- Closes the opening through which a drive chain is oiled, and comes out for each oiling.
- The opening is a notch in the chain guard's straight front edge, 38 mm high and 28 mm deep. It runs through the guard's whole width: 91.2 mm from the mounting plate to the outer face.
- Behind it is a 10 mm steel plate with a 6.6 mm hole, 13.5 mm in from the guard's front edge and at the notch's mid-height. The plate's far side can be reached with a key.
- The chain passes about 6 mm beyond the notch's inner edge.
- No load but vibration; chain oil, mud and rain.
- 100 a year.

A solid block fills the notch better than a lid would, because the notch opens at both the front and the outer face. It measures 27 × 37 × 91.2 mm: 0.5 mm of play above and below, 1 mm on the chain's side, and flush with the guard's outer face. It stays about 7 mm clear of the chain.

An M6 thread in its inner end, 16 mm deep in a 21 mm hole, takes one screw through the plate. That screw is all that is undone for oiling, and no fastener shows outside.

Acetal doesn't mind oil or water, needs no paint and slides out easily. It holds an M6 thread well enough for a part without load. The block is sawn from bar, drilled and tapped, which suits 100 a year.

The model, in build123d:

```python
"""Oil plug."""

from collections import namedtuple
from build123d import *

Drilling = namedtuple("Drilling", "at along d depth tap tap_depth ream", defaults=(0, 0, 0))
TAP_DRILL = {3: 2.5, 4: 3.3, 5: 4.2, 6: 5, 8: 6.8, 10: 8.5, 12: 10.2, 16: 14}
GUARD_DEPTH = 90
GUARD_FACE_T = 1.2
GUARD_NOTCH_Z, GUARD_NOTCH_W = (94, 132), 28  # the chain is oiled here
OIL_PLUG = (GUARD_NOTCH_W - 1, GUARD_NOTCH_Z[1] - GUARD_NOTCH_Z[0] - 1, GUARD_DEPTH + GUARD_FACE_T)
GUARD_BOSS_TAP = (16, 21)
ON_BASE = (Align.CENTER, Align.CENTER, Align.MIN)


def drill(holes):
    """Cuts drilled, tapped and reamed holes into the piece that is being built."""
    for hole in holes:
        with Locations(Plane(hole.at, z_dir=hole.along)):
            Cylinder((hole.ream or hole.d) / 2, hole.depth, align=ON_BASE, mode=Mode.SUBTRACT)
            if hole.tap:
                Cylinder(hole.tap / 2, hole.tap_depth, align=ON_BASE, mode=Mode.SUBTRACT)
                with Locations((0, 0, hole.depth)):
                    Cone(hole.d / 2, 0, 0.3 * hole.d, align=ON_BASE, mode=Mode.SUBTRACT)


def tapped(at, along, size, thread, depth):
    return Drilling(at, along, TAP_DRILL[size], depth, size, thread)


GUARD_BOSS_HOLE = tapped((0, 0, 0), (0, 0, 1), 6, *GUARD_BOSS_TAP)

with BuildPart() as plug:
    Box(*OIL_PLUG, align=ON_BASE)
    drill([GUARD_BOSS_HOLE])

result = plug.part
```
